- Mates with a plug's threaded neck: 50 mm across, 2.5 mm pitch, 21.7 mm long. Datum: the collar at the thread's foot, z toward the cable.
- Inside the neck stand eight flexible fingers. Their rounded noses (radius 1.4) reach radius 19.6 and z 42 when free.
- Turning the nut must press the noses inward by up to about 5.7 mm within 6.4 mm of travel, and let them go again.
- Cables up to 22 mm pass through.
- Tightened by hand, often wet or gloved, at up to 4 N·m; the thrust is then about 400 N.
- Used outdoors on electrical equipment, so it must be self-extinguishing.
- Quantity: 200,000 a year.

The short travel sets the cone. At 54° to the axis it moves a nose inward 1.38 mm for each millimetre of advance, which leaves room for the noses to dip as they swing. The price is force: friction and the fingers' stiffness aside, 400 N of thrust gives 290 N inward.

The nut is injection moulded in PA6 V0. With the fingers free it starts 6.4 mm from the collar, where 15.3 mm of thread, about six turns, is already engaged. The chamber behind the thread is 47 mm across, within the thread's crests, so the mould's threaded core can unscrew.

The wall is about 3 mm under the hexagon's flats, about 2 mm under the outer grooves and 2.8 mm over the cone. The cable's opening is 22.6 mm.

For grip, the front is a hexagon 56.4 mm across flats with its corners scooped into six flutes. Twelve shallower grooves run on behind it.

CAD program (FreeCAD, mm):

```python
"""Gland nut.

z = 0 is the nut's mouth, 6.4 mm from the collar while the fingers are free; z runs toward the cable.
NUT_Z (this mouth) and COLLAR_Z (the collar's two faces, the second at the thread's foot) are stations along the plug.
"""

import math
import FreeCAD as App
import Part
from FreeCAD import Vector

DRAFT = 0.6
FAR = 45  # a radius clear of the nut
COLLAR_Z = (110, 112.3)
THREAD_D = 50
NUT_Z, NUT_AF, NUT_HEX_L, NUT_BLEND, NUT_R = 118.7, 56.4, 13.5, 2, 27.9
FLUTE_R, FLUTE_FLOOR_R, GROOVE_R, GROOVE_FLOOR_R, GROOVES = 5.8, 28.3, 6, 27.1, 12
STRIP_Y, STRIP_ALONG, STRIP_DEPTH, POCKET_W, POCKET_DEPTH = (10.5, 19.5), (3, 7.5), 0.25, 1.6, 1
NUT_L, NUT_WALL, NUT_THREAD_L, CABLE_R, CONE_ANGLE = 43.2, 2.8, 29, 11.3, 54
NUT_CHAMBER_R = 23.5  # within the thread's crests, so that the mould's core can unscrew
GRIP_L = 42
FINGER_R = (20, 19.6)
NOSE = 1.4


def lean(length, angle=DRAFT):
    return length * math.tan(math.radians(angle))


def nut_cone(r, wall=0):
    """Height in the nut, at radius r, of the cone that touches the fingers' noses, or of one so much wall outside it."""
    nose_z = COLLAR_Z[1] + GRIP_L - NOSE - NUT_Z
    return nose_z + (NOSE + wall) / math.sin(math.radians(CONE_ANGLE)) + lean(FINGER_R[1] - NOSE - r, 90 - CONE_ANGLE)


def outline(*corners):
    """A face in XZ from its corners; a third number rounds that corner."""
    points = [Vector(corner[0], 0, corner[1]) for corner in corners]
    arcs, ends = [], []
    for i, point in enumerate(points):
        if len(corners[i]) < 3:
            arcs.append(None)
            ends.append((point, point))
            continue
        radius = corners[i][2]
        back = (points[i - 1] - point).normalize()
        ahead = (points[(i + 1) % len(points)] - point).normalize()
        half = back.getAngle(ahead) / 2
        inward = (back + ahead).normalize()
        start = point + back * (radius / math.tan(half))
        finish = point + ahead * (radius / math.tan(half))
        middle = point + inward * (radius / math.sin(half) - radius)
        arcs.append(Part.Arc(start, middle, finish).toShape())
        ends.append((start, finish))
    edges = []
    for i, arc in enumerate(arcs):
        if arc:
            edges.append(arc)
        edges.append(Part.LineSegment(ends[i][1], ends[(i + 1) % len(ends)][0]).toShape())
    return Part.Face(Part.Wire(edges))


def turned(*corners):
    """The section of (r, z) corners, revolved about Z."""
    return outline(*corners).revolve(Vector(0, 0, 0), Vector(0, 0, 1), 360)


def polar(r, angle):
    return Vector(r * math.cos(math.radians(angle)), r * math.sin(math.radians(angle)), 0)


def flats(inset, z):
    """The hexagon's outline at height z, with fluted and rounded corners, drawn in by inset."""
    rounding = 0.8
    flute_x = FLUTE_FLOOR_R + FLUTE_R
    # the direction from the rounding's centre to the flute's
    across = flute_x * math.cos(math.radians(30)) - (NUT_AF / 2 - rounding)
    touch = 30 - math.degrees(math.acos(across / (FLUTE_R + rounding)))
    centre = Vector(flute_x, 0, 0) - polar(FLUTE_R + rounding, touch)
    upper = [centre + polar(rounding - inset, angle) for angle in (touch, (touch + 30) / 2, 30)]
    lower = [Vector(p.x, -p.y, 0) for p in reversed(upper)]
    corner_points = lower + [Vector(FLUTE_FLOOR_R - inset, 0, 0)] + upper

    sectors = []
    for i in range(6):
        turn = App.Rotation(Vector(0, 0, 1), 60 * i)
        sectors.append([turn.multVec(p) + Vector(0, 0, z) for p in corner_points])
    edges = []
    for i, p in enumerate(sectors):
        edges += [Part.Arc(*p[j:j + 3]).toShape() for j in (0, 2, 4)]
        edges.append(Part.LineSegment(p[6], sectors[(i + 1) % 6][0]).toShape())
    return Part.Wire(edges)


def nut_marks():
    """The shallow strips on two flats, and the pocket at the end of the upper one."""
    marks = []
    for depth, heights in ((STRIP_DEPTH, STRIP_Y), (STRIP_DEPTH, [-y for y in STRIP_Y]), (POCKET_DEPTH, (STRIP_Y[1] - POCKET_W, STRIP_Y[1]))):
        floor = NUT_AF / 2 - lean(STRIP_ALONG[1]) - depth
        first, second = [Vector((floor - abs(y) * math.sin(math.radians(30))) / math.cos(math.radians(30)), y, STRIP_ALONG[0])
                         for y in heights]
        wire = Part.makePolygon([first, Vector(FAR, first.y, first.z), Vector(FAR, second.y, second.z), second, first])
        marks.append(Part.Face(wire).extrude(Vector(0, 0, STRIP_ALONG[1] - STRIP_ALONG[0])))
    return marks[0].multiFuse(marks[1:]).removeSplitter()


thread, corner = THREAD_D / 2, NUT_AF / math.sqrt(3)
shoulder, end = NUT_R - lean(nut_cone(NUT_R, NUT_WALL)), lean(nut_cone(0, NUT_WALL) - NUT_L, CONE_ANGLE)

hex_top = NUT_HEX_L + NUT_BLEND
hexagon = Part.makeLoft([flats(0, 0), flats(lean(hex_top), hex_top)], True, True)
hexagon = hexagon.common(turned((thread + 1, 0), (corner, 0), (corner, NUT_HEX_L - 2), (NUT_R - 1, hex_top), (thread + 1, hex_top)))

nut = turned((thread + 0.8, 0), (NUT_R, 0), (shoulder, nut_cone(shoulder, NUT_WALL), 8), (end, NUT_L, 1), (CABLE_R, NUT_L, 1),
             (CABLE_R, nut_cone(CABLE_R)), (NUT_CHAMBER_R - 0.1, nut_cone(NUT_CHAMBER_R - 0.1), 2), (NUT_CHAMBER_R, NUT_THREAD_L),
             (thread, NUT_THREAD_L), (thread, 0.8))
groove = Part.makeCone(GROOVE_R, GROOVE_R + lean(NUT_L), NUT_L, Vector(GROOVE_FLOOR_R + GROOVE_R, 0, NUT_HEX_L))
nut = nut.cut([groove.rotated(Vector(0, 0, 0), Vector(0, 0, 1), 360 / GROOVES * i) for i in range(GROOVES)])
nut = nut.fuse(hexagon).removeSplitter()
nut = nut.cut(nut_marks()).removeSplitter()

result = nut
Part.show(result)
```
